The lower half of a generator's petrol tank holds at least 12 L and is joined to an upper half along a flat rim of 448 by 594 mm; from the middle of that seam, x runs to the right and y to the rear. It hangs between two rails whose inner edges are 394.5 mm apart, 12 mm below the seam, on four rubber bushes with 14 mm necks at x = ±209, y = ±281, and a wiring box fills the space beyond x = 161 from 60 mm below the seam downward. A tap with an M10 thread leaves at x = 20, y = -215 and should drain the last petrol, a heat shield is fixed under the floor, nothing may hang lower than 95 mm apart from these fittings, and 20,000 are made a year.

The shell needs a tight, weldable skin and a deep, lopsided shape, so it is drawn from 1 mm DC01 and seam-welded at its flange.

The mouth is 388 by 566 mm inside and the floor, 75 mm down, 316 by 520 mm. The floor is shifted 20 mm to the left. That slopes the right wall inward by 56 mm, and it passes the wiring box with about 10 mm to spare; an upright wall would run into it. The shell holds about 190,000 mm² x 75 mm = 14 L.

All walls slope by 12 degrees or more and the floor's edge has a 16 mm radius, which helps the draw. Corners of 45 mm leave flat flange for the four bush holes.

A sump 8 mm deep, with a 10.5 mm hole for the tap, takes the tap's nut and stem, so that only about 0.2 L stays below the stem's mouth. The rest of the floor stays flat for the shield's studs. The edge where the sump leaves the floor has a 5 mm radius on the die's side, because the sheet could tear over a sharp edge in the draw.

The part in FreeCAD (millimetres):

```python
"""Tank bottom, drawn upside down: the seam is at z = 0, z points down and y to the front."""

import math
import FreeCAD as App
import Part
from FreeCAD import Vector

SKIN = 1
TANK_DEEP = 75
TANK_RIM = (448, 594, 14)
TANK_WAIST = (388, 566, 45)
TANK_FLOOR = (316, 520, 45)
TANK_BOLTS, FLOOR_X = (418, 562), -20
GROMMET_NECK = 14
TAP_X = 20
TAP_Y = -215
SUMP = 8


def oblong(w, h, r, grow=0):
    r += grow
    x, y = w / 2 + grow - r, h / 2 + grow - r
    up = Vector(0, 0, 1)
    arcs = [
        Part.makeCircle(r, Vector(x, y, 0), up, 0, 90),
        Part.makeCircle(r, Vector(-x, y, 0), up, 90, 180),
        Part.makeCircle(r, Vector(-x, -y, 0), up, 180, 270),
        Part.makeCircle(r, Vector(x, -y, 0), up, 270, 360),
    ]
    edges = []
    for arc, following in zip(arcs, arcs[1:] + arcs[:1]):
        side = Part.makeLine(arc.Vertexes[1].Point, following.Vertexes[0].Point)
        edges += [arc, side]
    return Part.Wire(edges)


def edges_at(shape, z, w, h, x=0, y=0):
    """The edges at height z whose centres lie in a w by h rectangle around x, y."""
    found = []
    for edge in shape.Edges:
        c = edge.CenterOfMass
        if abs(c.z - z) < 0.1 and abs(c.x - x) < w / 2 and abs(c.y - y) < h / 2:
            found.append(edge)
    return found


def sump(skin):
    """A cone with a rounded top, its foot buried in the tank floor."""
    slope = (51 - 16) / (SUMP + 20)

    def radius(z):
        return 16 + slope * (SUMP - z) + skin * math.hypot(1, slope)

    foot, top = -10, SUMP + skin
    cone = Part.makeCone(
        radius(foot), radius(top), top - foot, Vector(TAP_X, -TAP_Y, TANK_DEEP + foot)
    )
    top_edge = edges_at(cone, TANK_DEEP + top, 60, 60, TAP_X, -TAP_Y)
    return cone.makeFillet(5 + skin, top_edge)


def flanged(body, skin, r):
    """A drawn body that runs out into its flange with radius r."""
    w, h, _ = TANK_RIM
    flange = Part.makeBox(
        w + 60, h + 60, 10 + skin, Vector(-w / 2 - 30, -h / 2 - 30, -10)
    )
    body = body.fuse(flange)
    return body.makeFillet(r - skin, edges_at(body, skin, w, h))


def tank_bottom_form(skin):
    """Its right wall slopes to clear the wiring box; the tap sits in a sump."""
    floor = Vector(FLOOR_X, 0, TANK_DEEP + skin)
    body = Part.makeLoft(
        [oblong(*TANK_WAIST, skin), oblong(*TANK_FLOOR, skin).translated(floor)],
        True,
        True,
    )
    w, h, _ = TANK_RIM
    body = body.makeFillet(16 + skin, edges_at(body, floor.z, w, h))
    body = body.fuse(sump(skin))
    sump_edge = edges_at(body, floor.z, 60, 60, TAP_X, -TAP_Y)
    # 5 on the underside, where the die's edge is
    body = body.makeFillet(5 + SKIN - skin, sump_edge)
    return flanged(body, skin, 4)


rim = Part.Face(oblong(*TANK_RIM)).extrude(Vector(0, 0, 235))
rim.translate(Vector(0, 0, -35))
bolt_holes = [
    Part.makeCylinder(
        GROMMET_NECK / 2, 5, Vector(x * TANK_BOLTS[0] / 2, y * TANK_BOLTS[1] / 2, 0)
    )
    for x in (-1, 1)
    for y in (-1, 1)
]
tap_hole = Part.makeCylinder(10.5 / 2, 90, Vector(TAP_X, -TAP_Y, 0))

result = (
    tank_bottom_form(SKIN)
    .cut(tank_bottom_form(0))
    .common(rim)
    .cut(bolt_holes)
    .cut(tap_hole)
)
Part.show(result)
```
